- Job: in a motor's optical encoder, hold the LED over the code disc, carry the main board and keep dust off the disc.
- Datum: axis and the tops of the base's posts; lengths away from the motor, angles from +X, clockwise as seen from the main board.
- Posts: M2.5 threads at radius 23.3, at 0, 112 and 256 degrees. The base plate lies 8.5 below their tops; a ring on it, 57.2 inside and 2.5 high, runs round them all.
- Main board: 56 across, seated at 13.5, with a notch for the flat cable, 8 wide, from radius 23.5 outward at 180 degrees.
- LED: 4.7 across with a 5.4 rim, at radius 17, 180 degrees, from 5.7 to 12.2; soldered to the main board.
- Disc: 39 across, from 3.7 to 4.7, turning.
- Detector board: out to radius 26.3, from 0.5 to 2.1. Its flat cable, 5.5 wide, rises at radius 25, 180 degrees.
- Two probes, 1.36 across, need guiding: one at radius 25, 315 degrees, the other 2.54 from it, square to that radius and toward rising angles.
- Cap inside: 60. About 70 C. 20,000 a year.

One moulding in PBT-GF30 can be spacer, dust wall and LED mount together; the glass fibre keeps it stiff at 70 C. The mould parts on the rim that carries the board.

The ring is 56.4 across with a 1.6 wall at the board, which the draft thins to 1.05 at the other end. It runs on 7.5 past the post tops as a skirt, round the posts, and stops 1 mm above the base. It screens the disc but does not seal it: the board's notch leaves an opening of 6.6 by 3.1 for the cable, between the retainer's arms, so the cap, with its O-ring on the base, must keep outside dust out. Three columns, 5.8 across, take the screws' clamping straight from board to posts and clear the disc by about 1 mm.

The LED's retainer reaches inward on two arms with 6.6 between them, so the flat cable rises through the gap, outside the disc. Its bore is 4.8 with a wider seat for the LED's rim, which places the LED before soldering. The retainer ends 1.3 from the disc.

A lug with two close holes guides the probes over 5 mm. Columns, arms and lug all grow from the board's side, so no slide is needed.

CAD program (FreeCAD, mm):

```python
"""LED holder. z = 0 on the base's posts, and z points toward the motor, so the brief's lengths are -z here; the main board lies on the rim at z = -13.5."""

import math
import FreeCAD as App
import Part
from FreeCAD import Vector

DRAFT_PLASTIC = 0.5
DRAFT_CORE = 1
CLEAR = {2.5: 2.9, 3: 3.4, 4: 4.5, 5: 5.5}  # clearance holes
FRONT_LEN = 15.5
SHEET, STATOR_SHEETS = 0.5, 120  # the motor's sheets; its lengths only place the encoder along the shaft, and cancel out of this part
REAR_LEN = 31.5
TERMINAL_AT = (25, 315)
POST_H, DETECTOR_SHIM = 11.5, (3, 6, 0.5)  # DIN 988, chosen from 0.1 to 0.9 to set the disc's gap
POST_RADIUS = 23.3
SMALL_SCREW = 2.5
HOLDER_POSTS = (0, 112, 256)
DISC_T = 1
DISC_GAP = 0.2
TRACK_RADIUS = 17
BOARD_T = 1.6
ARRAY_H = 0.9
MASK_T = 0.5
HOLDER_D, HOLDER_WALL, HOLDER_H, HOLDER_SKIRT, COLUMN_D = 56.4, 1.6, 13.5, 7.5, 5.8
RETAINER_W, RETAINER_LEN, RETAINER_H, WINDOW_W = 10, 8.6, 7.5, 6.6
LED_D = 4.7
LED_LEN = 6.5
LED_RIM_D = 5.4
LED_RIM_T = 0.4
LED_GAP = 1
PROBE_D = 1.36
PROBE_PITCH = 2.54
PROBE_GUIDE = (4.4, 6.4, 5)
STACK_LEN = STATOR_SHEETS * SHEET
STACK_Z = -FRONT_LEN
REAR_Z = STACK_Z - STACK_LEN
BASE_Z = REAR_Z - REAR_LEN
POST_Z = BASE_Z - POST_H
DETECTOR_Z = POST_Z - DETECTOR_SHIM[2]
DISC_Z = DETECTOR_Z - BOARD_T - ARRAY_H - MASK_T - DISC_GAP
LED_Z = DISC_Z - DISC_T - LED_GAP - LED_LEN
Z_AXIS = Vector(0, 0, 1)


def tan(degrees):
    return math.tan(math.radians(degrees))


def polar(radius, degrees):
    return radius * math.cos(math.radians(degrees)), radius * math.sin(math.radians(degrees))


def turned(point, degrees):
    c, s = polar(1, degrees)
    return point[0] * c - point[1] * s, point[0] * s + point[1] * c


PROBE_SPOTS = [turned((TERMINAL_AT[0], k * PROBE_PITCH), TERMINAL_AT[1]) for k in (0, 1)]


def pin(d, length, draft, at):
    """A drafted boss or core pin: d across at its base point, widening over length (up if positive)."""
    wide = d / 2 + abs(length) * tan(draft)
    return Part.makeCone(d / 2, wide, abs(length), Vector(*at), Vector(0, 0, math.copysign(1, length)))


def flat_side(a, b, top_b, top_a, height):
    """A flat drafted side, from edge a-b at z = 0 to its top edge."""
    points = [Vector(*a, 0), Vector(*b, 0), Vector(*top_b, height), Vector(*top_a, height)]
    return Part.Face(Part.makePolygon(points + points[:1]))


def round_side(centre, foot, top, angle, height):
    """A conical drafted side: the line from foot to top, turned about a vertical axis."""
    line = Part.LineSegment(Vector(*foot, 0), Vector(*top, height)).toShape()
    return line.revolve(Vector(*centre, 0), Z_AXIS, angle)


def drafted(sides, height):
    """The solid within the sides, given in order around it, closed at z = 0 and z = height."""
    caps = []
    for z in (0, height):
        edges = [e for side in sides for e in side.Edges
                 if len(e.Vertexes) == 2 and all(abs(v.Z - z) < 1e-6 for v in e.Vertexes)]
        caps.append(Part.Face(Part.Wire(edges)))
    return Part.makeSolid(Part.makeShell(sides + caps))


inner = HOLDER_D / 2 - HOLDER_WALL
reach = inner + HOLDER_WALL / 3
high = HOLDER_H + HOLDER_SKIRT
floor = Vector(0, 0, -HOLDER_H)
ring = Part.makeCone(HOLDER_D / 2, HOLDER_D / 2 - high * tan(DRAFT_PLASTIC), high, floor)
ring = ring.cut(Part.makeCone(inner, inner + high * tan(DRAFT_CORE), high, floor))

# screw columns, each with a web to the wall; the draft rounds the inside corners toward the top
r = COLUMN_D / 2
w = COLUMN_D / 2 - 1
t = HOLDER_H * tan(DRAFT_PLASTIC)
angle = math.degrees(math.asin(w / r))
dx, dy = polar(t, angle)
x = POST_RADIUS + math.sqrt(r**2 - w**2)
column = drafted([
    round_side((POST_RADIUS, 0), (x, w), (x - dx, w - dy), 360 - 2 * angle, HOLDER_H),
    round_side((x, -w), (x, -w), (x, -w + t), 90 - angle, HOLDER_H),
    flat_side((x, -w), (reach, -w), (reach - t, -w + t), (x, -w + t), HOLDER_H),
    flat_side((reach, -w), (reach, w), (reach - t, w - t), (reach - t, -w + t), HOLDER_H),
    flat_side((reach, w), (x, w), (x, w - t), (reach - t, w - t), HOLDER_H),
    round_side((x, w), (x, w), (x - dx, w - dy), 90 - angle, HOLDER_H),
], HOLDER_H)
columns = [column.translated(floor).rotated(Vector(0, 0, 0), Z_AXIS, a) for a in HOLDER_POSTS]

# the LED's retainer reaches over the disc on two arms, between which the flat cable passes
front = RETAINER_LEN / 2 - TRACK_RADIUS
back = -RETAINER_LEN / 2 - TRACK_RADIUS
w, v = RETAINER_W / 2, WINDOW_W / 2
t = RETAINER_H * tan(DRAFT_PLASTIC)


def arm(s):
    """The sides of one arm, from the front to the window; s is the sign of its y."""
    return [
        flat_side((front, s * w), (-reach, s * w), (-reach + t, s * (w - t)), (front - t, s * (w - t)), RETAINER_H),
        flat_side((-reach, s * w), (-reach, s * v), (-reach + t, s * (v + t)), (-reach + t, s * (w - t)), RETAINER_H),
        flat_side((-reach, s * v), (back, s * v), (back, s * (v + t)), (-reach + t, s * (v + t)), RETAINER_H),
    ]


retainer = drafted([
    flat_side((front, -w), (front, w), (front - t, w - t), (front - t, -w + t), RETAINER_H),
    *arm(1),
    round_side((back, v), (back, v), (back + t, v), 90, RETAINER_H),
    flat_side((back, v), (back, -v), (back + t, -v), (back + t, v), RETAINER_H),
    round_side((back, -v), (back, -v), (back, -v - t), 90, RETAINER_H),
    *reversed(arm(-1)),
], RETAINER_H).translated(floor)

# a lug guides the two probes
length, width, height = PROBE_GUIDE
t = height * tan(DRAFT_PLASTIC)
x0, x1 = reach - length, reach
y0, y1 = PROBE_PITCH / 2 - width / 2, PROBE_PITCH / 2 + width / 2
foot = [(x0, y0), (x1, y0), (x1, y1), (x0, y1)]
top = [(x0 + t, y0 + t), (x1 - t, y0 + t), (x1 - t, y1 - t), (x0 + t, y1 - t)]
lug = drafted([flat_side(foot[i - 1], foot[i], top[i], top[i - 1], height) for i in range(4)], height)
lug = lug.translated(floor).rotated(Vector(0, 0, 0), Z_AXIS, TERMINAL_AT[1])

holder = ring.fuse(columns + [retainer, lug]).removeSplitter()

pins = [pin(PROBE_D + 0.1, PROBE_GUIDE[2], DRAFT_PLASTIC, (*p, -HOLDER_H)) for p in PROBE_SPOTS]
pins += [pin(CLEAR[SMALL_SCREW] - 0.2, HOLDER_H, DRAFT_PLASTIC, (*polar(POST_RADIUS, a), -HOLDER_H)) for a in HOLDER_POSTS]
led_at = (-TRACK_RADIUS, 0, LED_Z + LED_RIM_T - POST_Z)
pins.append(pin(LED_D + 0.1, RETAINER_H, DRAFT_PLASTIC, led_at))
pins.append(pin(LED_RIM_D + 0.2, -RETAINER_H, DRAFT_PLASTIC, led_at))
for core in pins:
    holder = holder.cut(core)

result = holder.removeSplitter()
Part.show(result)
```
